This is the wall of a drone's plug-in battery: it holds the cells, takes their heat out to the air, and guides the pack into the aircraft. 300 a year.

Heights are from the pack's foot, the rest from its vertical centreline. A plastic base closes the wall at 18 mm, a lid at 266 mm; both have holes for M3 at ±89.8 and ±50.8 mm.

The cell stack is 154.6 mm long and 100 wide. Film 0.5 mm thick covers its ends and long corners, and each end carries a foam pad 12 mm thick and 90 wide. It slides in from above and may swell by a tenth in length. Soft heat-conducting filler is poured beside it afterwards.

In the aircraft the pack stands between faces 112.8 mm apart, and straps 191.4 mm apart. The front face has a slot, 10 wide and 4 deep, 30 mm left of centre; the rear one has none. The pack must fit one way only.

A constant section, heat to conduct and 248 mm of height: that is an extrusion. I use 6063-T6, sawn to length, with only the M3 threads in the corners left to machine. A moulded wall would hold the heat in.

Outside it is 190 × 112 mm, which leaves 0.4 mm at each guide face and 0.7 at each strap. A rib 6 mm wide stands out 3 mm at the front. It runs in the slot; turned round, it meets the plain face and the pack won't enter.

Inside, lands guide the film-clad stack with 0.4 mm at each side and 0.5 at each end. Between the lands a channel 114 mm wide leaves 2 mm beside the cells for the filler, so heat crosses a thin layer into the metal.

The corners are thickened for the screws. They begin 86.5 mm from the centre, so each end of the stack can still grow by more than the 7.7 mm asked. The long faces have shallow grooves.

The part in CadQuery (millimetres):

```python
"""Battery shell. z counts from the ground under the aircraft, so the pack's foot is at z = 336; the front is +y."""

import cadquery as cq

SIDES = (1, -1)


def both_halves(corners):
    """The corners of a right half, continued round its mirror image."""
    return [*corners, *((-x, *rest) for x, *rest in reversed(corners))]


DRILL_POINT = 0.3

BATTERY_L = 190
BATTERY_W = 112
SHELL_Z = (354, 602)
SHELL_HALF, PILLAR_W, PANEL_SINK, RIBS, RIB_GROOVE = (BATTERY_L / 2, BATTERY_W / 2), 20, 1, 12, (2, 0.6)  # base and lid lap the shell's ends all round, bedded in non-setting sealant
ROOM_HALF, CHANNEL_HALF, PORT_CORNER = (90.3, 50.9), (57, 52), (86.5, 47.5)
ROOM_QUARTER = [(ROOM_HALF[0], PORT_CORNER[1]), PORT_CORNER, (PORT_CORNER[0], ROOM_HALF[1]), (CHANNEL_HALF[0], ROOM_HALF[1]), CHANNEL_HALF]
SHELL_ROOM = both_halves([*((x, -y) for x, y in reversed(ROOM_QUARTER)), *ROOM_QUARTER])
KEY_X, KEY_W, KEY_OUT = -30, 6, 3  # a rib on the front runs in a slot of its guide, so that the pack goes in one way only
CASE_SCREWS = [(sx * 89.8, sy * 50.8) for sx in SIDES for sy in SIDES]
SCREW_D, SCREW_PITCH, HOLE_DEPTH, TAPPED = 3, 0.5, 13, 10.5


def shell_outline():
    (x, y), (groove_w, groove_d) = SHELL_HALF, RIB_GROOVE
    panel, pitch = x - PILLAR_W, 2 * (x - PILLAR_W) / RIBS
    face = [(x, y - 2), (x - 2, y), (panel + 1, y), (panel, y - PANEL_SINK)]
    for k in range(1, RIBS):
        middle = panel - k * pitch
        face += [(middle + groove_w / 2, y - PANEL_SINK), (middle, y - PANEL_SINK - groove_d), (middle - groove_w / 2, y - PANEL_SINK)]
    face += [(-px, py) for px, py in reversed(face[:4])]
    key = [(KEY_X + KEY_W / 2, y - PANEL_SINK), (KEY_X + KEY_W / 2, y + KEY_OUT), (KEY_X - KEY_W / 2, y + KEY_OUT), (KEY_X - KEY_W / 2, y - PANEL_SINK)]
    return [*(p for p in face if p[0] > KEY_X), *key, *(p for p in face if p[0] < KEY_X), *((-px, -py) for px, py in face)]


def tapped_hole():
    """What the drill and tap take out, upwards from the origin."""
    core = SCREW_D - SCREW_PITCH
    return (
        cq.Workplane("XZ")
        .polyline([
            (0, 0),
            (SCREW_D / 2, 0),
            (SCREW_D / 2, TAPPED),
            (core / 2, TAPPED),
            (core / 2, HOLE_DEPTH),
            (0, HOLE_DEPTH + DRILL_POINT * core),
        ])
        .close()
        .revolve(360, (0, 0, 0), (0, 1, 0))
    )


shell = (
    cq.Workplane("XY", origin=(0, 0, SHELL_Z[0]))
    .polyline(shell_outline()).close()
    .polyline(SHELL_ROOM).close()
    .extrude(SHELL_Z[1] - SHELL_Z[0])
)

hole_up = tapped_hole()
hole_down = hole_up.rotate((0, 0, 0), (1, 0, 0), 180)
for x, y in CASE_SCREWS:
    shell = shell.cut(hole_up.translate((x, y, SHELL_Z[0])))
    shell = shell.cut(hole_down.translate((x, y, SHELL_Z[1])))

result = shell
```
